In each wing of a drone, one stringer ties the upper skin to the lower one along 47% of the chord, so that neither buckles when the sun heats it. It fits between two ribs whose faces are 263 mm apart. Heights are from the wing's chord plane. At the inner rib the skins' inside faces lie 25.4 mm above and 6.4 below; at the outer rib, 23.1 above and 5.8 below. That is at the stringer's rear face; the skins slope, and at its front face, 3 mm ahead, they lie 0.24 mm further out above and 0.15 mm below. A 3 mm rib crosses 132 mm from the inner end. It is lowered from above and is slotted up to mid-height from its lower edge. Air load is 1 kPa on a strip about 46 mm wide, 12 N in all. That makes 200 a year.

The load is small; what counts is a straight edge for glue on both skins. Laser-cut birch plywood of 3 mm gives that, and the taper costs nothing in cutting.

The height falls from 31.5 to 28.6 mm, which leaves 0.15 mm for glue at each skin along the rear face. The edges are cut square and the skins slope, so at the front face the gap is 0.4 mm above and 0.3 mm below; the glue must fill that, as thickened epoxy does. A slot 3.3 mm wide, open at the top and reaching down to mid-height, takes the crossing rib; the two lock together as a half-lap, and neither is cut through.

Four windows, 36 mm long and about 20 mm high, take out wood that does little. They leave about 5 mm along each skin, and 10 mm between the two windows of a bay to hold the edges apart. Their round ends avoid sharp corners. None comes near the rib's slot, where only half the height is left.

The part in CadQuery (millimetres):

```python
"""Stringer A, lying flat: X runs outward from the wing's root, which is 8.15 before the inner end, and Y is the height over the chord plane."""

import math
import cadquery as cq

FIT = 0.15  # bond line, or play between ground carbon tubes
PLAY = 0.3  # across a sintered or laser-cut seat
PLY = 3  # frames, ribs and webs
SIDES = (-1, 1)
WING_ROOT, WING_END = 110, 1133
WING_LEAD, WING_TRAIL = (83, 32), (-160, -127)
WING_SHAPE = (0.15, 0.04, 2.6)
WING_WALL = 1.15
ROOT_RIB = 8
BOOM_RIB = 18
RIB = 250
STRINGER = 0.47  # share of the chord
STRINGER_EDGE, STRINGER_WINDOW, STRINGER_PITCH = 5, 36, 46
BOOM_X = 391


def foil_height(u, chord, side, thick, camber, edge):
    """Height of the upper (1) or lower (-1) face of a NACA four-digit section at the fraction u of its chord."""
    half = 5 * thick * (0.2969 * math.sqrt(u) - 0.126 * u - 0.3516 * u ** 2 + 0.2843 * u ** 3 - 0.1036 * u ** 4)
    mean = camber * ((0.8 * u - u * u) / 0.16 if u < 0.4 else (0.2 + 0.8 * u - u * u) / 0.36)
    return chord * (mean + side * half) + side * edge / 2 * u


def edges_at(x):
    share = (x - WING_ROOT) / (WING_END - WING_ROOT)
    return [a + (b - a) * share for a, b in (WING_LEAD, WING_TRAIL)]


def skin_point(x, u, side):
    lead, trail = edges_at(x)
    return cq.Vector(x, lead - u * (lead - trail), foil_height(u, lead - trail, side, *WING_SHAPE))


BOOM_RIB_X = BOOM_X - 1
WEB_ENDS = (WING_ROOT + ROOT_RIB + FIT, BOOM_RIB_X - BOOM_RIB / 2 - 0.05)


def between_skins(x, u):
    """The lower and upper edge of a stringer, which meets the sloping skins with its rear face."""
    lead, trail = edges_at(x)
    low, high = (skin_point(x, u + PLY / 2 / (lead - trail), side).z for side in SIDES)
    return low + WING_WALL + FIT, high - WING_WALL - FIT


def make_stringer(u):
    """It ties skin to skin. No panel is left over 46 wide, so each bears 5 MPa, where 30 degrees of sun cause 4.3"""
    first, last = WEB_ENDS
    outline = [
        (x - WING_ROOT, between_skins(x, u)[edge])
        for x, edge in ((first, 0), (last, 0), (last, 1), (first, 1))
    ]
    stringer = cq.Workplane("XY").polyline(outline).close().extrude(PLY / 2, both=True)

    # The slot in which the rib crosses the web, measured along the web
    root, middle = (skin_point(x, u, 0) for x in (WING_ROOT, RIB))
    along = math.hypot(middle.x - root.x, middle.y - root.y)
    stringer = stringer.cut(
        cq.Workplane("XY")
        .center(along, middle.z + 20)
        .rect(PLY + PLAY, 40)
        .extrude(PLY, both=True)
    )

    # Windows, centred between the ribs
    for start, end in ((first, RIB), (RIB, last)):
        count = int((end - start - 8) / STRINGER_PITCH)
        for i in range(count):
            x = (start + end) / 2 + STRINGER_PITCH * (i - (count - 1) / 2)
            low, high = between_skins(x, u)
            stringer = stringer.cut(
                cq.Workplane("XY")
                .center(x - WING_ROOT, (low + high) / 2)
                .slot2D(STRINGER_WINDOW, round(high - low) - 2 * STRINGER_EDGE)
                .extrude(PLY, both=True)
            )
    return stringer


result = make_stringer(STRINGER)
```
